An angler turns this piece by finger to set how hard a spring presses on a 7 mm ball in a line release. It works in a stainless tube with an M10 x 1 thread, 9 mm deep from the tube's end face, which is the datum. The ball's back lies 18 mm inside. The spring is 6.6 mm outside and 4.6 mm inside, gives 7.7 N a mm, and bears on this piece 6.5 mm inside the face at the normal setting. From there it must go half a turn in, to a definite stop, and four turns out. The ball moves back 0.75 mm to let the line go, and at the normal setting must be stopped after 1.5 mm. The greatest force is 47 N. Salt water dries in the thread. Yearly need: 600.

A steel screw in a stainless thread could seize once salt dries there. Acetal does not corrode or gall, and 47 N is little for an M10 thread, so I turn the piece from acetal rod.

A 4.2 mm pin, 10 mm long, leads the way. It keeps the spring straight, and its tip stands 1.5 mm behind the ball at the normal setting. Half a turn further in still leaves 1 mm, more than the 0.75 mm that the line needs.

The thread's front face is the spring's seat. The thread is 5.5 mm long; four turns out, 2.5 mm is still engaged, and by then the spring pushes with only about 5 N.

A neck of 8.6 mm, 1.5 mm long, lets the thread run out before the head. The head is 11 mm across and 3 mm thick, for the fingers. It meets the tube's face after the half turn, which is the stop.

The part in build123d (millimetres):

```python
"""Release adjuster. z = 0 is the spring's seat; the pin guides the spring and stops the ball. The head is drawn smooth, and is to be knurled on the lathe. The thread bears 47 N at most, 0.5 MPa."""

from build123d import *

BREAK = 0.3
BEVEL = 0.6
BALL_D = 7
BALL_TRAVEL = 1.5
ADJUST_D, ADJUST_ROOT = 10, 8.6
BARREL_TO = 25
ADJUST_TIP, ADJUST_IN, ADJUST_HEAD, ADJUST_PIN = 18.5, 0.5, (11, 3), 4.2
ADJUST_NECK = BARREL_TO + ADJUST_IN - ADJUST_TIP
ADJUST_RELIEF = 1.5


def turned(*profile):
    """A half section (r, z) to revolve about z."""
    with BuildSketch(Plane.XZ) as half:
        Polygon(*profile, align=None)
    return half.sketch


PIN_L, ADJUST_TOP = ADJUST_TIP - BALL_D - BALL_TRAVEL, ADJUST_NECK + ADJUST_HEAD[1]

pin, r, root, head = ADJUST_PIN / 2, ADJUST_D / 2, ADJUST_ROOT / 2, ADJUST_HEAD[0] / 2
with BuildPart() as screw:
    revolve(turned((0, -PIN_L), (pin - BREAK, -PIN_L), (pin, BREAK - PIN_L), (pin, 0), (r - BEVEL, 0), (r, BEVEL), (r, ADJUST_NECK - ADJUST_RELIEF),
                   (root, ADJUST_NECK - ADJUST_RELIEF), (root, ADJUST_NECK), (head, ADJUST_NECK), (head, ADJUST_TOP), (0, ADJUST_TOP)), Axis.Z)

result = screw.part
```
